At the top of a forklift's moving mast, one piece takes the push of both lift cylinders and passes it to the uprights and chain pulleys. Measure x from the centre line and y rearward from the uprights' front face. The uprights end under the piece at x 205 to 260 on both sides, y 0 to 140. The 35 mm piston rods push up at x ±234, y -33, with 18 kN each, and have M12 threads in their ends. Pulley hangers are welded below at x ±111, y 42, and pull down with 17 kN each. A 10 mm band wraps the front and sides: its inner faces are at y -55 and x ±345, its inside corners have a 25 mm radius, and it ends at y 107. There is 40 mm of height above the uprights, screw heads included, and the pallet's load passes at y 177. Production is 200 a year.

The rods push outside the pulleys, so the piece bends like a beam: 17 kN x (234 - 111) mm = 2.1 kN m across its middle. A flat S355 plate, 199 mm deep there and 25 mm thick, sees 2.1 kN m / (199 x 25²/6 mm³) = 101 MPa, about a third of yield. With the 12 mm heads of M12 cap screws on top it stands 37 mm high, inside the 40 allowed.

It is laser-cut, with two 13.5 mm holes for the rods' screws. The front corners have a 27 mm radius, so they clear the band's 25 mm bend and the plate seats on its flat faces. The sides stop 8 mm short of the band's ends.

Behind that the outline slants in to x ±270 and ends at y 144. This leaves a ledge of at least 16 mm beside the uprights and 4 mm behind them for the welds. Outer edges are broken by 0.5 mm.

The part in FreeCAD (millimetres):

```python
"""Head plate. The uprights' front face is at y = 505, and their tops are at z = 0."""

import math

import FreeCAD as App
import Part
from FreeCAD import Vector

EDGE_BREAK, HAND_WAY = 0.5, 50  # the chamfer on cut plate that a hand meets, and the least width of a window that gets it too
MAST_FRONT = 505
MAST_DEPTH = 140
MAST_BACK = MAST_FRONT + MAST_DEPTH
INNER_X = 260
BAND_HALF = 355
BAND_Y = (440, 612)
BAND_T = 10
BAND_BEND = 25
HEAD_T = 25
CYLINDER_AT = (234, 472)
CLEAR = {3: 3.4, 4: 4.5, 5: 5.5, 6: 6.6, 8: 9, 10: 11, 12: 13.5, 16: 17.5}


def mirrored(half):
    return half + [(-p[0], *p[1:]) for p in reversed(half) if p[0]]


def outline(*corners):
    """A polygon; a third number rounds that corner."""
    points = [Vector(c[0], c[1], 0) for c in corners]
    bends = []
    for i, c in enumerate(corners):
        p = points[i]
        if len(c) > 2:
            r = c[2]
            u = (points[i - 1] - p).normalize()
            v = (points[(i + 1) % len(points)] - p).normalize()
            angle = u.getAngle(v) / 2
            reach = r / math.tan(angle)
            middle = p + (u + v).normalize() * (r / math.sin(angle) - r)
            bends.append((p + u * reach, middle, p + v * reach))
        else:
            bends.append((p, p, p))
    edges = []
    for i, (start, middle, end) in enumerate(bends):
        edges.append(Part.LineSegment(bends[i - 1][2], start).toShape())
        if len(corners[i]) > 2:
            edges.append(Part.Arc(start, middle, end).toShape())
    return Part.Face(Part.Wire(edges))


def holes(d, points):
    return [Part.makeCylinder(d / 2, HEAD_T, Vector(x, y, 0)) for x, y in points]


def cut_rims(face):
    return [rim for rim in face.Wires if max(rim.BoundBox.XLength, rim.BoundBox.YLength) >= HAND_WAY]


def deburred(blank):
    """With the outline and the windows of both faces broken."""
    flats = [face for face in blank.Faces if abs(face.normalAt(0, 0).z) > 0.999]
    return blank.makeChamfer(EDGE_BREAK, [edge for face in flats for rim in cut_rims(face) for edge in rim.Edges])


def head_plate_blank():
    half, front = BAND_HALF - BAND_T, BAND_Y[0] + BAND_T
    plate = outline(*mirrored([(half, front, BAND_BEND + 2), (half, BAND_Y[1] - 8), (INNER_X + 10, MAST_BACK + 4, 10)]))
    plate = plate.extrude(Vector(0, 0, HEAD_T))
    return plate.cut(holes(CLEAR[12], mirrored([CYLINDER_AT])))


def make_head_plate():
    return deburred(head_plate_blank())


result = make_head_plate()
Part.show(result)
```
